A folding drone arm turns on a fixed post; this piece is the upper half of its root. Datum: the pivot's axis and the arm's mid-plane, x toward the rotor.

- Post: 5.26 mm across at z 2.0, 5.20 at z 4.6, where a 0.25 mm chamfer starts.
- Lower housing: joint at z 0.8; a spigot 2.95 mm across at x 7.3 ends at z 2.95, with a pilot for a 1.4 mm screw (head 2.7 × 1.16 mm).
- Upper housing: starts at x 9.9, top at z 4.65, and must be held down at this end.
- Spring leaf on the body: its face is 5.3 mm from the pivot. Its notch, from z 1.7 up and with 45° flanks, meets the arm 118° to one side when open and 118° to the other when folded.
- Roof ribs at z 4.85, within 3.6 mm of the pivot.

Lift puts about 2 N sideways on the post here. Left and right arms share the piece: 800,000 a year. Our presses fill walls from 0.6 mm.

Three jobs meet here: bearing, click and clamp. One ABS moulding does them all, and it is symmetrical about the arm, so it fits every corner.

The eye is bored 5.36 mm, 0.1 mm over the post's thickest part there, and bears from z 2.3, above its lead-in, to 4.6, where the post's chamfer starts. Pressure is 2 N / (5.36 × 2.3 mm) = 0.16 MPa, so wear should be slow.

Round the eye is a cam of 4.45 mm radius with two ridges at ±118°. Their tips reach 5.8 mm, so the leaf must bend 0.5 mm to let one pass. The 45° flanks let the hand push the arm over without a release.

A socket of 3.03 mm fits the spigot and carries side loads, so the screw only clamps. Above it a round tongue, 5 mm wide and 1 mm thick, reaches to x 10.7 and laps over the upper housing. One screw thus holds all three arm pieces at this end. The tongue starts at x 3.9, clear of the roof's ribs, and the screw's head is sunk in it.

The model, in build123d:

```python
"""Root cover."""

import functools
import math
from build123d import *

THIN = 1.0
DRAFT = 0.6
SHUT_OFF = 3
CLEAR = 1.6
HEAD_BORE = 2.85
CAP = 1.0
FOLD = {"front": 121, "rear": 108}  # the front arms fold first and lie deeper
UPPER_EYE = 5.36
CAM_R = 4.45
RIDGE_TIP = 5.8
RIDGE_W = 0.6
RIDGE_SHORT = 1.5
ARM_L = 42.5
SPLIT = 0.8
ARM_R, ARM_WALL = 4.65, 1.1
FACET_W, FACET_SLOPE, BOTTOM_CHAMFER = (2.2, 1.4), 1.3, 1.0  # the upper facets narrow from the pivot to the pod
WALL_START, COVER_END, ROOT_SCREW_X, LAP_START, LAP_X, LAP_R = 1.5, 9.8, 7.3, 3.9, 8.2, 2.5
ROOT_SPIGOT_D = 2.95
ROOT_SPIGOT_H = 0.9
ROOT_SPIGOT_PLAY = 0.08
ROOT_PAD_D = 4.9
EYE_GAP = (-1.5, 2.0)  # the leads pass the post between the two collars
ARM_IN = ARM_R - ARM_WALL
ROOT_BOSS_TOP = ARM_IN - 0.6
ROOT_SEAT = ROOT_BOSS_TOP + CAP
RIDGE_AT = 180 - FOLD["front"] / 2 - RIDGE_SHORT  # degrees to each side of the arm
FAR = 100  # reach of a cutting tool


def tan(degrees):
    return math.tan(math.radians(degrees))


def between(ends, share):
    return ends[0] + (ends[1] - ends[0]) * share


def pillar(at, d, z0, z1, draft=DRAFT):
    """A round boss or core pin, d across at z1, that widens toward its root at z0."""
    way = 1 if z1 > z0 else -1
    return Solid.make_cone(d / 2 + abs(z1 - z0) * tan(draft), d / 2, abs(z1 - z0), Plane((*at, z0), z_dir=(0, 0, way)))


def rib(x, y, z0, z1, draft=DRAFT):
    """A block over the spans x and y at z1, that widens toward its root at z0."""
    def section(z, more):
        (x0, x1), (y0, y1) = sorted(x), sorted(y)
        return Wire.make_polygon([(x0 - more, y0 - more, z), (x1 + more, y0 - more, z), (x1 + more, y1 + more, z), (x0 - more, y1 + more, z)])
    return Solid.make_loft([section(z0, abs(z1 - z0) * tan(draft)), section(z1, 0)], ruled=True)


def both(half_width):
    return -half_width, half_width


def ridge_flank(side, degrees, back=0.0):
    """Foot and tip of one flank of a ridge that points so many degrees off x."""
    return [Vector(RIDGE_TIP - back - down, side * (RIDGE_W / 2 + down)).rotate(Axis.Z, degrees) for down in (2.1, 0)]


def arm_half(way, x0, x1, wall=0.0):
    """The arm's upper (1) or lower (-1) half from x0 to x1 or, with wall, the room in it."""
    def section(x):
        wide = between(FACET_W, x / ARM_L) if way > 0 else BOTTOM_CHAMFER
        deep = wide * (FACET_SLOPE if way > 0 else 1)
        r, z0 = ARM_R - wall, SPLIT - way * bool(wall)
        knee = way * (r - deep + wall * 0.55)
        right = [(r - way * (z0 - SPLIT) * tan(DRAFT), z0), (r - abs(knee - SPLIT) * tan(DRAFT), knee), (r - wide + wall * 0.55, way * r)]
        return Wire.make_polygon([(x, y, z) for y, z in right] + [(x, -y, z) for y, z in right[::-1]])
    return Solid.make_loft([section(x0), section(x1)], ruled=True)


def beyond_cover(gap=0.0):
    """All of the arm's upper half that lies beyond the root cover's leaning end."""
    return rib((COVER_END + gap, FAR), both(FAR), SPLIT - 1, ARM_R, SHUT_OFF)


def bore(at, d, z0, z1, lead=0.0):
    """A straight hole from z0 to z1, with a lead-in at z0."""
    way = 1 if z1 > z0 else -1
    hole = Solid.make_cylinder(d / 2, abs(z1 - z0), Plane((*at, z0), z_dir=(0, 0, way)))
    return hole + Solid.make_cone(d / 2 + lead, d / 2, lead, Plane((*at, z0), z_dir=(0, 0, way))) if lead else hole


@functools.cache
def make_root_cover():
    """Upper eye with the detent's cam; its round lap holds the upper housing down."""
    screw, lap_top, mouth = (ROOT_SCREW_X, 0), ARM_R + THIN, ROOT_BOSS_TOP - ROOT_SPIGOT_H
    with BuildPart() as cover:
        add(arm_half(1, WALL_START, ARM_L))
        add(arm_half(1, 0, ARM_L, ARM_WALL), mode=Mode.SUBTRACT)
        # Socket for the lower housing's spigot
        add(pillar(screw, ROOT_PAD_D, ARM_IN + 0.3, mouth))
        add(beyond_cover(), mode=Mode.SUBTRACT)
        with BuildSketch(Plane.XY.offset(EYE_GAP[1])):
            Circle(CAM_R)
            # A ridge for each end of the fold
            for angle in both(RIDGE_AT):
                Polygon(*ridge_flank(-1, angle), *ridge_flank(1, angle)[::-1], align=None)
        extrude(amount=ARM_R - EYE_GAP[1])
        with BuildSketch(Plane.XY.offset(ARM_R)):
            with Locations((LAP_X, 0)):
                Circle(LAP_R)
                Rectangle(LAP_X - LAP_START, 2 * LAP_R, align=(Align.MAX, Align.CENTER))
        extrude(amount=THIN)
        add(bore(screw, ROOT_SPIGOT_D + ROOT_SPIGOT_PLAY, mouth, ROOT_BOSS_TOP, 0.15), mode=Mode.SUBTRACT)
        add([bore((0, 0), UPPER_EYE, EYE_GAP[1], 6, 0.3), bore(screw, CLEAR, 0, 6), bore(screw, HEAD_BORE, lap_top, ROOT_SEAT)], mode=Mode.SUBTRACT)
    return cover.part


result = make_root_cover()
```
